- Two of these hold a drone's radar bracket on the front crossbar of its landing gear.
- The bracket is 2 mm sheet. Two M3 x 8 screws pass through it into this part, 16 mm apart, one above the other.
- From the lower screw, at the bracket's rear face, the crossbar's axis lies 24.2 mm up along the face and 38.3 mm behind it.
- The crossbar is a plain 18 mm round tube of 6061-T6 with a 1.5 mm wall, parallel to the face and square to the line of screws. It must not be drilled.
- The bracket must be adjustable in angle and then stay put.
- Bracket and radars weigh 0.3 kg together, shared by the pair.
- Landing shocks, vibration and chemical mist.
- 1,000 a year.

An undrilled bar and an adjustable angle call for a friction grip. The profile is the same through its thickness, so it is laser-cut from 8 mm 6061-T6 plate, with no casting tool.

An 18 mm eye surrounds the bar. A 2 mm slit runs from it through two ears, each 6 mm thick, and one M3 cross screw with a nut closes them. The screw sits 18 mm from the bar's axis, clear of the bar.

The arm widens from the bracket toward the eye. Its flat front edge has two M3 blind threads, tapped 7.5 mm deep. An M3 x 8 screw enters 6 mm after passing the sheet. The 8 mm thickness leaves 2.5 mm on either side of these threads.

The edge threads and cross hole are drilled in a jig, then the part is tumbled and painted.

The part in CadQuery (millimetres):

```python
"""Radar clamp: x runs up along the bracket's rear face, with the lower screw at x = 32, y from that face back to the bar, and z through the thickness."""

from math import cos, radians, tan
import cadquery as cq

PITCH = {3: 0.5, 4: 0.7, 5: 0.8, 6: 1.0}
CLEAR = {3: 3.4, 4: 4.5, 5: 5.2, 6: 6.2}
SHEET, BEND_R = 2, 2
LEG_LEAN = 15
LEG_RAKE = 28.4
SKID_HALF = 358
FOOT_D = 36
CROSSBAR_D = 18
CROSSBAR_Z = 242
RADAR_BRACKET_AT = (0, -283, 194)
RADAR_BEND = 106
RADAR_CLAMP_T = 8
RADAR_CLAMP_SCREWS = (32, 48)


def flange_place(angle):
    """The flange of a sheet angle whose foot lies on z = 0, toward -x."""
    return cq.Location((0, 0, BEND_R + SHEET), (0, 1, 0), -angle) * cq.Location((0, 0, -BEND_R - SHEET))


CROSSBAR_Y = -SKID_HALF + (CROSSBAR_Z - FOOT_D / 2) * tan(radians(LEG_RAKE)) / cos(radians(LEG_LEAN))
RADAR_BRACKET = cq.Location(RADAR_BRACKET_AT, (0, 0, 1), -90)
RADAR_FACE = RADAR_BRACKET * flange_place(RADAR_BEND)
RADAR_CLAMP = RADAR_FACE * cq.Location((0, 0, SHEET), (1, 0, 0), 90)
RADAR_EYE = (RADAR_CLAMP.inverse * cq.Location((0, CROSSBAR_Y, CROSSBAR_Z))).toTuple()[0]
TAP_RUN_OUT = 2  # pitches of drilled hole under a blind thread
SCREW_D, SCREW_DEPTH = 3, 7.5
RADAR_SLIT = 2

(x, y, _), (low, high) = RADAR_EYE, RADAR_CLAMP_SCREWS

# Outline corners (u, v, radius)
corners = [(low - 5, 0, 1), (high + 6, 0, 1), (x + 14, y - 8, 10), (x + 14, y + 7, 6), (x + 7, y + 13, 2), (x + 7, y + 23, 2), (x - 7, y + 23, 2), (x - 7, y + 13, 2),
           (x - 15, y + 6, 6)]
clamp = cq.Workplane("XY").polyline([(u, v) for u, v, _ in corners]).close().extrude(RADAR_CLAMP_T)
for u, v, radius in corners:
    clamp = clamp.edges(cq.selectors.NearestToPointSelector((u, v, RADAR_CLAMP_T / 2))).fillet(radius)

# Crossbar bore and the slit that opens it
clamp = clamp.cut(cq.Workplane("XY").center(x, y).circle(CROSSBAR_D / 2).extrude(RADAR_CLAMP_T))
clamp = clamp.cut(cq.Workplane("XY").center(x, y + 15).rect(RADAR_SLIT, 30).extrude(RADAR_CLAMP_T))

# Blind tapped holes for the bracket's screws
core = (SCREW_D - PITCH[SCREW_D]) / 2
floor = SCREW_DEPTH + TAP_RUN_OUT * PITCH[SCREW_D]
profile = [(0, -0.5), (SCREW_D / 2, -0.5), (SCREW_D / 2, SCREW_DEPTH), (core, SCREW_DEPTH), (core, floor), (0, floor + 0.6 * core)]
for along in RADAR_CLAMP_SCREWS:
    clamp = clamp.cut(
        cq.Workplane("XY", origin=(along, 0, RADAR_CLAMP_T / 2)).polyline(profile).close().revolve(360, (0, 0, 0), (0, 1, 0))
    )

# Pinch screw across the slit
clamp = clamp.cut(
    cq.Workplane("YZ", origin=(x, y + 18, RADAR_CLAMP_T / 2)).circle(CLEAR[3] / 2).extrude(8, both=True)
)

result = clamp
```
